- The replaceable gripping face on the still side of a sheet metal clamp. Datum: the screw's axis, level with the gripping face.
- Jaw head below: 12.7 mm wide, with a flat seat 7.5 mm down, 8 mm long. From 6.5 mm ahead of the axis a lip rises to 6 mm below the datum.
- Screw: M5 x 10, head 8.5 mm wide and 3.5 mm high, reached from the gripping side. The jaw's threaded hole runs through to its back, 6.9 mm below the seat in a flange jaw and 8.5 mm in a straight one; the last 0.6 mm is countersink.
- Load: 600 N straight down, and 60 N along the sheet.
- Sheet: steel, 0.4 to 1 mm; marks are allowed.
- Any tip must fit any jaw without setting, so height is critical.
- The tip must not turn on its screw.
- 3,000 a year, plus spares.

Teeth that meet steel sheet all day need a hard tool steel: O1, milled while soft, then hardened. The seat is ground last and held to 0.02 mm under the crests, so a spare needs no adjustment. In a square corner between seat and lip, a wheel leaves a radius. With a radius of 0.3 mm, a sharp jaw edge 0.1 mm from the lip would ride up by 0.08 mm. So a groove runs along the foot of each lip, 1 mm wide and 0.3 mm deeper than the finished seat, milled while soft. The wheel runs out in it, the jaw's edge hangs free over it, and a seat 10.9 mm wide is left between the two.

The face is 18.6 x 12.4 mm, filled with pyramids of 3.1 mm pitch and 2.5 mm height, six rows by four. With 60° between flanks, a flat of about 0.2 mm is left on each crest. The screw's 9 mm counterbore removes the four middle ones; twenty crests remain.

The counterbore is 4.4 mm deep. The screw head lies 0.9 mm below the crests and never meets the sheet, and 3.1 mm of steel is left under it. The screw then reaches 6.9 mm below the seat, flush with a flange jaw's back, and holds in at least 6.3 mm of thread.

Two lips, 5 mm deep, straddle the jaw's head with 0.2 mm of play. They stop the tip from turning, so one screw is enough. The front edge ends 0.3 mm before the jaw's lip.

CAD program (CadQuery, mm):

```python
"""Fixed jaw tip."""

import cadquery as cq

HEAD_W = 12.7
TIP_W, TIP_L, TIP_LIP_L, TIP_LIP_H, TIP_PLAY = 18.6, 12.4, 11, 5, 0.2
GROOVE_W, GROOVE_DEPTH = 1, 0.3  # along the foot of each lip; the wheel that grinds the seat runs out in it
TIP_BORE = 9
TIP_HOLE, TIP_BORE_DEPTH = 5.5, 4.4
TOOTH_ANGLE = 60
FIXED_SEAT, FIXED_TEETH = 7.5, (3.1, 2.5, 4, 6)  # pitch, height, rows along, rows across

seat = FIXED_SEAT
pitch, height, along, rows = FIXED_TEETH
gap = HEAD_W + TIP_PLAY

tip = (
    cq.Workplane("XY")
    .box(TIP_L, TIP_W, seat - height, centered=(True, True, False))
    .translate((0, 0, -seat))
)

# lips astride the jaw's head
lips = (
    cq.Workplane("XY", origin=(0, 0, -seat))
    .rarray(1, (TIP_W + gap) / 2, 1, 2)
    .rect(TIP_LIP_L, (TIP_W - gap) / 2)
    .extrude(-TIP_LIP_H)
)

# grooves along the feet of the lips, milled while soft
grooves = (
    cq.Workplane("XY", origin=(0, 0, -seat))
    .rarray(1, gap - GROOVE_W, 1, 2)
    .rect(TIP_L, GROOVE_W)
    .extrude(GROOVE_DEPTH)
)

tooth = (
    cq.Workplane("XY", origin=(0, 0, -height))
    .rect(pitch, pitch)
    .extrude(height, taper=TOOTH_ANGLE / 2)
)
teeth = (
    cq.Workplane("XY")
    .rarray(pitch, pitch, along, rows)
    .eachpoint(lambda loc: tooth.val().moved(loc))
)

result = (
    tip.union(lips)
    .cut(grooves)
    .union(teeth)
    .pushPoints([(0, 0)])
    .cboreHole(TIP_HOLE, TIP_BORE, TIP_BORE_DEPTH)
)
```
